This shaft carries the first four wheels in the feed box of a milling machine's table. All have 12 mm bores and 20 mm hubs, and must turn with it at 66 rpm, either way. From the left bearing's inner face:

- rapid gear: teeth 10 to 18 mm, hub to 33
- worm wheel: middle at 56, hub 62 to 70
- 18-tooth gear: 108 to 116, hub to 124
- 32-tooth gear: 136 to 144, hub back to 128
- right bearing: inner face at 161

Both bearings are 10 x 26 x 8 mm; the right one may slide 0.4 mm. The rapid gear is already in the box when the shaft is pushed through it from the right.

When the table pushes 2,000 N, the worm wheel brings up to 12 N m and the 32-tooth gear takes it off. Each is then pushed sideways with about 500 N. Oil splashes everywhere. Make 200 a year.

Four wheels with one bore, one of them waiting inside the box, call for a shaft of one diameter between its bearings. I use bright C45 bar, turned at the ends and ground to 15.95 mm, so every wheel slides along it once its bore is 16 mm.

The ends step down to 10.01 mm, a light press in the bearings. The shoulders stand 161 mm apart and set the bearings' places. The last millimetre before each is turned down to 13 mm, because the bearing's inner ring is only about 15 mm across and the full shaft would stand out over its cage. Each journal is 7.5 mm long, 0.5 mm short of its ring's outer face.

A 4 mm cross hole at each hub takes a spring pin. The holes are at 29, 66, 120 and 132 mm and all point the same way. At 12 N m each end of a pin carries 12 / 0.016 = 750 N.

The holes are also the weak sections. The worm wheel's load bends the shaft at its pin with 500 × 60 × 99 / 169 = 17.6 N m, and the gear's load adds about 4. An 11.95 mm shaft, to suit 12 mm bores, would have 72 mm³ left there and reach about 300 MPa, reversing with every turn. At a drilled hole C45 stands only about 140 MPa, so that shaft would carry twice what it can and crack at full feed force. At 15.95 mm the hole leaves 229 mm³, and the stress is about 95 MPa. Life at full feed force is still to be tested.

So I ask the wheels' designers to open all four bores from 12 to 16 mm. The three steel gears keep their 20 mm hubs, whose 2 mm walls then bear 750 / (4 × 2) = 94 MPa at the pin. That is too much for the bronze worm wheel, so I ask for a 24 mm hub and a 24 mm pin there, which halve it to 47 MPa.

The part in FreeCAD (millimetres):

```python
"""Feed first shaft. z runs along it to the right; the left bearing's inner face is at z = 14."""

import FreeCAD as App
import Part
from FreeCAD import Vector

X, Z = Vector(1, 0, 0), Vector(0, 0, 1)
RUN = 0.05
SEAT = 0.01
FEED_XS = (14, 175)
FEED_WORM_X = 70
RAPID_PIN_X = 43


def stepped(start, *steps, lead=0.5):
    """Diameters, each up to its z, with a chamfer at both ends."""
    ends = [start, *(z for _, z in steps)]
    points = [p for (d, z), low in zip(steps, ends) for p in ((d / 2, low), (d / 2, z))]
    (r0, z0), (r1, z1) = points[0], points[-1]
    points = [(r0 - lead, z0), (r0, z0 + lead), *points[1:-1], (r1, z1 - lead), (r1 - lead, z1)]
    points = [(0, z0), *points, (0, z1), (0, z0)]
    profile = Part.Face(Part.makePolygon([Vector(r, 0, z) for r, z in points]))
    return profile.revolve(Vector(0, 0, 0), Z, 360)


def cross_hole(d, z, across):
    return Part.makeCylinder(d / 2, across, Vector(-across / 2, 0, z), X)


PINS_A = (FEED_WORM_X + 10, 134, 146)

# A short 13 mm neck at each end meets the bearing's inner ring
shaft = stepped(FEED_XS[0] - 7.5, (10 + SEAT, FEED_XS[0]), (13, FEED_XS[0] + 1), (16 - RUN, FEED_XS[1] - 1), (13, FEED_XS[1]), (10 + SEAT, FEED_XS[1] + 7.5))
for x in (RAPID_PIN_X, *PINS_A):
    shaft = shaft.cut(cross_hole(4, x, 18))

result = shaft
Part.show(result)
```
